A robot arm's base is open from below, and a 900 mm loop of cable harness lies inside it. This part carries the loop and shuts the room.
- Seat: a flat ledge facing down, 12 mm above the floor, 274 mm across inside; the recess round it is 288 mm across.
- Threads: four M4 on a 266 mm circle, 90° apart.
- Screw heads, 4 mm high, must stay clear of the floor.
- Load: about 10 N of harness, which shifts as the column turns.
- Dust and some damp from the floor side.
- It comes off from below for work on the wiring.
- Needed: 400 a year.

A flat disc is enough. It hangs under the ledge on its four screws, which carry the load, and a bead of liquid gasket shuts the joint between them against dust and damp. I laser cut it from 2 mm DC01 sheet and zinc plate it against damp. Nothing is bent, so no tool is needed.

The disc is 284 mm across. It overlaps the ledge by 5 mm all round and leaves 2 mm to the recess wall, so it goes in from below without fitting. Four 4.5 mm holes take the M4 screws.

With 10 N at the centre it sags by about 0.06 mm, and with all of it at the edge, midway between two screws, by about 0.2 mm, so it needs no ribs. Its lower face lies 10 mm above the floor, and the screw heads end 6 mm above it. The face toward the harness is plain, with no opening or edge to catch the loop as it moves.

The part in build123d (millimetres):

```python
"""Cable tray: z = 0 is the face that meets the ledge, and z points down to the floor."""

import math
from collections import namedtuple
from build123d import *

STOCK = 2.5  # machining stock on the castings
CLEAR = {3: 3.4, 4: 4.5, 5: 5.5, 6: 6.6, 8: 9, 10: 11, 12: 13.5, 16: 18}
DRILL_POINT = 140
TRAY = (284, 2)
TRAY_PCD = 266


def polar(r, angle):
    return r * math.cos(math.radians(angle)), r * math.sin(math.radians(angle))


def circle_of(frame, pcd, count):
    """A bolt circle that straddles the frame's x axis."""
    return [frame * Pos(*polar(pcd / 2, (k + 0.5) * 360 / count)) for k in range(count)]


HERE = Location()
TRAY_HOLES = circle_of(HERE, TRAY_PCD, 4)
Recess = namedtuple("Recess", "places w h corner height lead", defaults=(2 * STOCK, 0))
Rebate = namedtuple("Rebate", "places w h corner height width")


def drilled_size(holes):
    """The drill's diameter and the depth of its point."""
    d = {"tapped": round(holes.d - holes.pitch, 1), "reamed": holes.d - 0.2}.get(holes.kind, holes.d)
    run_out = {"tapped": 2 * holes.pitch, "reamed": 1}.get(holes.kind, 0)
    return d, holes.depth + run_out + d / 2 / math.tan(math.radians(DRILL_POINT / 2))


def outline(points, plane=Plane.XZ):
    """A closed outline through points; a third number rounds that corner."""
    with BuildSketch(plane, mode=Mode.PRIVATE) as sketch:
        with BuildLine():
            Polyline(*[p[:2] for p in points], close=True)
        make_face()
        for x, y, radius in [p for p in points if len(p) == 3]:
            fillet(sketch.vertices().sort_by_distance((x, y, 0))[0], radius)
    return sketch.sketch


def revolved(points, frame=HERE, mode=Mode.ADD):
    """Revolves the section (r, z) about the frame's z axis."""
    revolve(outline(points).moved(frame), Axis(frame), mode=mode)


def round_bar(d, z0, z1, frame=HERE, mode=Mode.ADD):
    with Locations(frame * Pos(0, 0, (z0 + z1) / 2)):
        Cylinder(d / 2, abs(z1 - z0), mode=mode)


def rounded_block(frame, w, h, corner, height, edge=0, draft=0, mode=Mode.ADD):
    """A block that stands on the frame, with round corners and a rounded top edge."""
    with BuildPart(mode=Mode.PRIVATE) as block:
        with BuildSketch():
            if corner == w / 2:
                Circle(corner)
            elif corner == h / 2:
                SlotOverall(w, h)
            else:
                RectangleRounded(w, h, corner)
        extrude(amount=height, taper=draft)
        if edge:
            fillet(block.edges().group_by(Axis.Z)[-1], edge)
    add(block.part.moved(frame), mode=mode)


def cutter(feature):
    """The metal that one machined feature takes away."""
    with BuildPart(mode=Mode.PRIVATE) as cut:
        if isinstance(feature, Rebate):
            w, h, corner, height, width = feature[1:]
            rounded_block(HERE, w + 2 * width, h + 2 * width, corner + width, height + STOCK)
            rounded_block(HERE, w, h, corner, height + STOCK, mode=Mode.SUBTRACT)
        elif isinstance(feature, Recess) and feature.w > 2 * feature.corner:
            rounded_block(HERE, *feature[1:5])
        elif isinstance(feature, Recess):
            r, top, lead = feature.corner, feature.height, feature.lead
            revolved([(0, 0), (r, 0), *([(r, top - lead)] if lead else []), (r + lead, top), (0, top)])
        elif feature.kind == "flat":
            round_bar(feature.d, -feature.depth, 1)
        elif feature.kind == "sunk":
            revolved([(0, 1), (feature.d / 2 + 1, 1), (0, -feature.d / 2)])
        else:
            (d, tip), r = drilled_size(feature), feature.d / 2
            pilot = [(d / 2, -feature.depth), (d / 2, d / 2 / math.tan(math.radians(DRILL_POINT / 2)) - tip)] if d < feature.d else []
            revolved([(0, 1), (r, 1), (r, -feature.depth), *pilot, (0, -tip)])
    return cut.part


def machine(features):
    """Cuts the listed features into the part that is being built, one after the other."""
    for feature in features.values():
        tool = cutter(feature)
        with Locations(*feature.places):
            add(tool, mode=Mode.SUBTRACT)


def bolt_holes(places, d):
    with Locations(*places):
        Circle(d / 2, mode=Mode.SUBTRACT)


def cable_tray_blank():
    with BuildSketch() as blank:
        Circle(TRAY[0] / 2)
        bolt_holes(TRAY_HOLES, CLEAR[4])
    return blank.sketch


blank = cable_tray_blank()
thickness = TRAY[1]
features = None

with BuildPart() as piece:
    extrude(blank, thickness, dir=(0, 0, 1))
    machine(features or {})

result = piece.part
```
